At the end of each of two masts on a satellite, a head carries a whip antenna and its coaxial jack; two are made a year. The mast is 38 mm round and cut off at 27°, with an M5 thread, 14 deep, square to the slanted face at its centre, which is the datum. On top sits an insulator with a 10 mm spigot, 8 long, and a 26 mm flange; the live 3 mm whip passes through it and ends 20 mm below the flange. The jack screws in from the side with an M6 thread and a 7.6 mm shoulder, from which its sprung pin reaches 24.5 mm to touch the whip. The head must earth the jack's screen and stay clear of the whip; launch brings 7 g.

All that matters here lies round one axis, so the head is turned from 6061 billet, and only the jack's hole is added in a jig. Metal all round earths the screen through the thread.

The slanted mast end is 38/cos 27° = 42.6 mm long, and a 44 mm base covers it. One M5 screw goes in from above, down a 10.1 mm bore to a seat at 24 mm. The same bore centres the insulator's spigot at the top, 54 mm up.

The whip then ends at 34 mm, about 7 mm above the screw's head and 3.5 mm from the bore. The jack enters at 36 mm, just above the whip's foot. Its pin's reach plus half the whip sets the radius of its seat: 24.5 + 1.5 = 26 mm. That is the floor of a groove 8 mm wide, which takes the 7.6 mm shoulder between two rims.

The model, in build123d:

```python
"""Antenna head."""

from collections import namedtuple
from build123d import *

M5_CLEAR = 5.5
HEAD_R, HEAD_RIM_R, HEAD_GROOVE_R, HEAD_GROOVE, HEAD_SEAT, HEAD_H = 22, 31, 26, (32, 40), 24, 54
CONE_SPIGOT = 10
FEED_Z = 36
JACK_THREAD = 6
PITCH = {2: 0.4, 3: 0.5, 4: 0.7, 5: 0.8, 6: 1, 6.35: 0.907, 8: 1.25, 10: 1, 16: 1, 22: 1, 26: 1}
Bore = namedtuple("Bore", "at along d depth how through sink")


def tapped(at, along, d, depth, through=False):
    return Bore(at, along, d, depth, "tap", through, 0)


def pilot(bore):
    """Diameter and depth of the drill that opens a hole."""
    if bore.how == "tap":
        return round(bore.d - PITCH[bore.d], 1), bore.depth + 1.6 * PITCH[bore.d]
    return bore.d - 0.2 * (bore.how == "ream"), bore.depth


def cutters(bores):
    """What the holes take away; blind ones end in the drill's point."""
    solids = []
    for bore in bores:
        (d, depth), r = pilot(bore), bore.d / 2
        mouth = [(bore.sink / 2, -0.5), (bore.sink / 2, 0), (r, bore.sink / 2 - r)] if bore.sink else [(r, -0.5)]
        end = [(0, bore.depth)] if bore.through else [(d / 2, bore.depth), (d / 2, depth), (0, depth + 0.3 * d)]
        outline = dict.fromkeys([(0, -0.5), *mouth, (r, bore.depth), *end])
        section = Face(Wire.make_polygon([(x, 0, z) for x, z in outline]))
        solids.append(Plane(bore.at, z_dir=bore.along) * Solid.revolve(section, 360, Axis.Z))
    return solids


def half(*points):
    """The half section of a round piece from (radius, z) corners; a third number chamfers that corner."""
    with BuildSketch(Plane.XZ) as section:
        Polygon(*[p[:2] for p in points], align=None)
        for r, z, size in [p for p in points if len(p) == 3]:
            chamfer(section.vertices().sort_by_distance((r, z, 0))[0], size)
    return section.sketch


def antenna_head_bores():
    return [tapped((-HEAD_GROOVE_R, 0, FEED_Z), (1, 0, 0), JACK_THREAD, HEAD_GROOVE_R - 4, True)]


low, high = HEAD_GROOVE
with BuildPart() as part:
    revolve(half((M5_CLEAR / 2, 0), (HEAD_R, 0, 1), (HEAD_R, HEAD_SEAT), (HEAD_RIM_R, HEAD_SEAT), (HEAD_RIM_R, low), (HEAD_GROOVE_R, low), (HEAD_GROOVE_R, high),
                 (HEAD_RIM_R - 2, high), (HEAD_RIM_R - 2, high + 6), (16, HEAD_H),
                 (CONE_SPIGOT / 2 + 0.05, HEAD_H), (CONE_SPIGOT / 2 + 0.05, HEAD_SEAT), (M5_CLEAR / 2, HEAD_SEAT)))
    add(cutters(antenna_head_bores()), mode=Mode.SUBTRACT)

result = part.part
```
